The nose piece of a camera quadcopter closes the front of its body, holds two headlights and helps to hold the camera's angle. Positions in mm from the aircraft's centre, x right, y forward, z up from the ground.

- The opening lies between a lower shell at z 19 and a hood at z 31.4, ahead of y 56.4. The hood ends at y 70.1, and nothing may stand out more than 0.5 past it.
- Two 3.0 posts at (±15, 46) carry the piece. Each leaves 1.1 between a rib at z 20.1 and the lower shell at z 19.
- Headlights at x ±22.1, z 25.8: a 3 mm LED pushed in from behind, and a ring 7.3 outside, 5.3 inside, in front.
- O-rings on the camera's axles, at x ±8, y 55.6, must be pressed down to z 15.15.
- The camera turns below z 19; keep that space free within 6 of x 0.
- 200,000 a year, and it takes the first bump in a crash.

No screw is needed here, because the two shells trap the piece. Thin ears reach back, press onto the posts with 0.02 mm of interference and stay put while the body is closed. Their holes run across the mould's opening direction, so two slides form them. The rest draws forward. It is ABS, injection moulded.

The slats are grooves, not openings. Six of them, 0.8 mm high at 1.6 mm pitch, are cut 0.8 mm into a front 1.7 mm thick, which leaves 0.9 mm behind them. Beside them the headlight housings close the opening. A housing that ended at z 30 would hold its ring, but would leave a slot 1.4 mm high into the body under the hood at z 31.4. So both housings' tops (`LAMP_TOP`) stand at z 31.2, which leaves a gap of 0.2 mm at the back and, with the draft, 0.3 at the front. They start 0.1 mm below the top of the slatted front, because the two drafts differ and level tops would meet in a feathered step. A plain bumper strip below takes the bumps.

Each lamp housing has a 3.15 mm socket for the LED, a cone that opens toward the front, and a 5.2 mm spigot that centres the ring by its bore. From each ear a finger reaches down to z 15.15 and presses on an O-ring, so the camera's friction needs no extra piece.

CAD program (CadQuery, mm):

```python
"""Grille."""

import math
import cadquery as cq

WALL, DRAFT, FINE_DRAFT, GAP = 0.9, 1.0, 0.8, 0.15
SMALL_BOSS = 3.0
CAMERA_Y = 55.6
CAMERA_Z = 12.8
SEAM_Z = 19
BROW_Z = 31.4
CHEEK_Y = 56.4
CHIN_Y = 49.75
NOSE_SCREWS = [(x, 46) for x in (-15, 15)]
GRILLE, GRILLE_HALF = [(19.5, 50, 0), (19.5, 63.6, 0), (14.4, 69, 4), (0, 69.6, 100)], 18.5
BUMPER = [(26.3, 50, 0), (26, 60, 0), (24, 65.8, 1), (18.8, 65.8, 0), (14.4, 69.7, 4), (0, 70.3, 100)]
BUMPER_TOP, SLATS, SLAT_PITCH, SLAT_GAP, EAR = 21.4, 6, 1.6, 0.8, 1.1
LAMP_X, LAMP_Y, LAMP_Z, LAMP_BOX, LAMP_TOP = 22.1, 64.4, 25.8, 7.6, BROW_Z - 0.2  # the housings close the nose up to the hood
RING_BORE = 5.3
RING_THICK = 1
LED_D = 3
LED_Y = 59.6
GROOVE_D = 3.1
O_RING_X = 8
O_RING_CORD = 1
O_RING_SQUEEZE = 0.2
O_RING_SEAT = GROOVE_D / 2 + O_RING_CORD - O_RING_SQUEEZE


def lean(height, draft=DRAFT):
    return abs(height) * math.tan(math.radians(draft))


def both_sides(half):
    """A whole plan from its right half."""
    return half + [(-x, y, r) for x, y, r in half[::-1] if x]


def slab(corners, z0, z1, inset=0):
    """A plan of corners (x, y, radius), the first one sharp, drawn in by inset and carried from z0 to z1."""
    points = [cq.Vector(x, y, 0) for x, y, _ in corners]
    outline = cq.Workplane(origin=(0, 0, z0)).moveTo(points[0].x, points[0].y)
    for k in range(1, len(points)):
        point, radius = points[k], corners[k][2]
        if not radius:
            outline = outline.lineTo(point.x, point.y)
            continue
        back = (points[k - 1] - point).normalized()
        ahead = (points[(k + 1) % len(points)] - point).normalized()
        half = back.getAngle(ahead) / 2
        run, rise = radius / math.tan(half), radius / math.sin(half) - radius
        start, end = point + back * run, point + ahead * run
        middle = point + (back + ahead).normalized() * rise
        outline = outline.lineTo(start.x, start.y).threePointArc((middle.x, middle.y), (end.x, end.y))
    outline = outline.close()
    if inset:
        outline = outline.offset2D(-inset)
    return outline.extrude(z1 - z0)


def turned(profile):
    """A body of revolution about z from (diameter, z) points."""
    return cq.Workplane("XZ").polyline([(d / 2, z) for d, z in profile]).close().revolve(360, (0, 0, 0), (0, 1, 0))


def pin(d, z0, z1, draft=0):
    """A boss or bore of diameter d at its tip z0, widening by its draft to its root z1."""
    return turned([(0, z0), (d, z0), (d + 2 * lean(z1 - z0, draft), z1), (0, z1)])


def pilot(d, mouth, bottom):
    """A hole with a lead-in at its mouth."""
    way = math.copysign(0.3, bottom - mouth)
    return turned([(0, mouth), (d + 0.4, mouth), (d, mouth + way), (d, bottom), (0, bottom)])


def along_y(solid):
    """Lays a solid that was drawn along z with its z to +y; its y then points down."""
    return solid.rotate((0, 0, 0), (1, 0, 0), -90)


def from_front(x0, x1, z0, z1, y0, y1, inset=0, draft=DRAFT):
    """An oblong in the front view carried from y0 to y1, narrowing by its draft on the way."""
    width, height = x1 - x0, z1 - z0
    far = inset + lean(y1 - y0, draft)
    return (
        cq.Workplane("XZ", origin=((x0 + x1) / 2, y0, (z0 + z1) / 2))
        .rect(width - 2 * inset, height - 2 * inset)
        .workplane(offset=y0 - y1)
        .rect(width - 2 * far, height - 2 * far)
        .loft(ruled=True)
    )


GRILLE_Y = CHEEK_Y + 0.1


def grille_body(depth):
    lamp = from_front(
        LAMP_X - LAMP_BOX / 2 - 3 * bool(depth), LAMP_X + LAMP_BOX / 2, BUMPER_TOP - WALL, LAMP_TOP,
        GRILLE_Y, LAMP_Y - depth, depth,
    )
    return (
        from_front(-GRILLE_HALF, GRILLE_HALF, SEAM_Z + 0.3 * depth, BROW_Z - 0.1, GRILLE_Y, 72, depth, FINE_DRAFT)
        .intersect(slab(both_sides(GRILLE), 0, 40, 1.9 * depth))
        .union(lamp)
        .union(lamp.mirror("YZ"))
    )


def grille_relief():
    """Opens the grille's top, which the hood covers"""
    return from_front(-GRILLE_HALF + 2.5, GRILLE_HALF - 2.5, BROW_Z - 2, BROW_Z + 1, LAMP_Y + 0.5, GRILLE_Y - 1, 0, -2)


def ear_hole():
    return pilot(SMALL_BOSS - 0.02, SEAM_Z + EAR + 0.1, SEAM_Z - 0.1)


def reflector():
    return along_y(pin(LED_D + GAP, LAMP_Y - 1, LAMP_Y + RING_THICK, 16))


def make_grille():
    bumper = from_front(-26, 26, SEAM_Z, BUMPER_TOP, GRILLE_Y, 72, 0, FINE_DRAFT).intersect(
        slab(both_sides(BUMPER), 0, 40)
    )
    grooves = (
        cq.Workplane("XZ", origin=(0, 72, BUMPER_TOP + 0.2 + SLAT_GAP / 2))
        .pushPoints([(0, k * SLAT_PITCH) for k in range(SLATS)])
        .rect(2 * GRILLE_HALF + 1, SLAT_GAP)
        .extrude(72 - LAMP_Y - 0.2)
        .cut(slab(both_sides(GRILLE), 0, 40, 0.8))
    )
    grille = grille_body(0).cut(grooves).union(bumper).cut(grille_body(WALL)).cut(grille_relief())

    # Each lamp: a seat for its ring, a reflector cone and a socket for a 3 mm LED
    for lamp in [(-LAMP_X, 0, LAMP_Z), (LAMP_X, 0, LAMP_Z)]:
        grille = (
            grille
            .union(along_y(pin(RING_BORE - 0.1, LAMP_Y + RING_THICK - 0.1, LAMP_Y - 0.5)).translate(lamp))
            .union(along_y(pin(LED_D + GAP + 1.9, LED_Y + 1, LAMP_Y - 0.5, 0.5)).translate(lamp))
            .cut(along_y(pilot(LED_D + GAP, LED_Y + 1, LAMP_Y)).translate(lamp))
            .cut(reflector().translate(lamp))
        )

    # Ears that are pressed on the nose posts, and fingers that squeeze the O-rings on the camera's axles
    x, y = NOSE_SCREWS[1]
    ear_plan = [
        (4, 60, 0), (4, CHIN_Y - 1, 0), (x - 3.5, CHIN_Y - 1, 0), (x - 2.8, y - 2.8, 2),
        (x + 2.8, y - 2.8, 2), (x + 3.5, CHIN_Y - 1, 0), (26, CHIN_Y - 1, 0), (26, 60, 0),
    ]
    finger_z = CAMERA_Z + O_RING_SEAT
    finger = cq.Workplane(origin=(O_RING_X + 0.2, CAMERA_Y, finger_z)).box(
        1.6, 2.4, SEAM_Z + 0.5 - finger_z, centered=(True, True, False)
    )
    ear = (
        from_front(4.5, 24.2, SEAM_Z, SEAM_Z + EAR + 0.1, GRILLE_Y, y - 4, 0, 0.5)
        .intersect(slab(ear_plan, 0, 40))
        .union(finger)
        .cut(ear_hole().translate((x, y, 0)))
    )
    return grille.union(ear).union(ear.mirror("YZ"))


result = make_grille()
```
